Between the gear of a robot joint and the next link sits a part that joins the two and carries two seals' running faces or seats. Measure from the gear ring's front face, positive toward the link.

- Gear ring: Ø85, with a Ø68 recess 2.5 mm deep, sixteen M4 threads on Ø77, and a Ø4.1 pin hole 7 mm deep midway between two of them.
- Link: a Ø50 centring bore, sixteen holes for the M4 screws, and a slot for the same 4 mm pin. The link must clear the joint's housing, which ends at +4.
- No press force may reach the gear's bearing.
- Outer seal: its lip runs on Ø85 between +1 and +1.6, in dust and splashes.
- Inner seal, 32 x 42 x 4, seated from -2 to +2; it runs on the motor shaft.
- A cable tube with a Ø24.96 end is bonded in the middle.
- Peak torque: 175 N·m.
- 4,000 a year.

The screws clamp link, plate and gear together, and friction carries the torque: 16 x 4.5 kN x 0.15 x 38.5 mm = 416 N·m, against 175. The pin therefore only sets the angle. It is pressed into this plate while the plate is still bare, and slips into the gear, so the gear's bearing feels nothing.

The plate is turned from 6061-T6, drilled and hard anodised, because the outer lip runs directly on its rim.

- The rim is Ø85 and 5 mm thick. That gives the lip its land and holds the link 1 mm clear of the housing.
- A Ø67.96 spigot 2 mm high centres the plate in the gear, and a Ø49.96 one 3 mm high centres the link.
- The inner seal sits in a Ø42 recess 4 mm deep.
- Below it a Ø25 bore 6 mm long takes the bonded tube.
- Beside the pin, 2 mm of wall remains.

CAD program (CadQuery, mm):

```python
"""Large output plate.

z = 0 is the end of the joint's housing, and z runs toward the gear, whose ring's front face is at z = 4: a height h in the brief is z = 4 - h here.
"""

import math
import cadquery as cq

SEAM = 1  # gap between two links
PLATE_FACE, PLATE_BACK, PILOT = -SEAM, 4, 3  # output plate
# J1 and J3: size 25 hat gear of 100:1, flexspline held and circular spline driven; 76 mm motor
out_d, out_pcd, screw, spline_d, pilot_d = 85, 77, 4, 64, 50
journal, tube_d = 35, 26
nose_d = journal - 3
DOWEL_ANGLE = 101.25
CLEARANCE = {2: 2.4, 2.5: 2.9, 3: 3.4, 4: 4.5, 5: 5.5, 6: 6.6, 8: 9, 10: 11}


def polar(r, angle):
    return r * math.cos(math.radians(angle)), r * math.sin(math.radians(angle))


bore, seal, spigot = tube_d / 2 - 0.5, nose_d / 2 + 5, spline_d / 2 + 1.98
pilot, rim = pilot_d / 2 - 0.02, out_d / 2
front, back = PLATE_FACE - PILOT, PLATE_BACK + 2

# A lathe profile: corners (r, z)
profile = [
    (bore, front + 0.3), (bore + 0.3, front),
    (pilot - 0.5, front), (pilot, front + 0.5), (pilot, PLATE_FACE),
    (rim - 0.5, PLATE_FACE), (rim, PLATE_FACE + 0.5), (rim, PLATE_BACK),
    (spigot, PLATE_BACK), (spigot, back - 0.4), (spigot - 0.4, back),
    (seal + 0.4, back), (seal, back - 0.4), (seal, PLATE_BACK - 2),
    (bore, PLATE_BACK - 2),
]

piece = cq.Workplane("XZ").polyline(profile).close().revolve(360, (0, 0), (0, 1))

output_screws = (
    cq.Workplane("XY", origin=(0, 0, PLATE_FACE - 1))
    .polarArray(out_pcd / 2, 0, 360, 16)
    .circle(CLEARANCE[screw] / 2)
    .extrude(PLATE_BACK - PLATE_FACE + 2)
)
dowel = (
    cq.Workplane("XY", origin=(0, 0, PLATE_FACE - 1))
    .pushPoints([polar(out_pcd / 2, DOWEL_ANGLE)])
    .circle(screw / 2)
    .extrude(PLATE_BACK - PLATE_FACE + 2)
)

result = piece.cut(output_screws).cut(dowel)
```
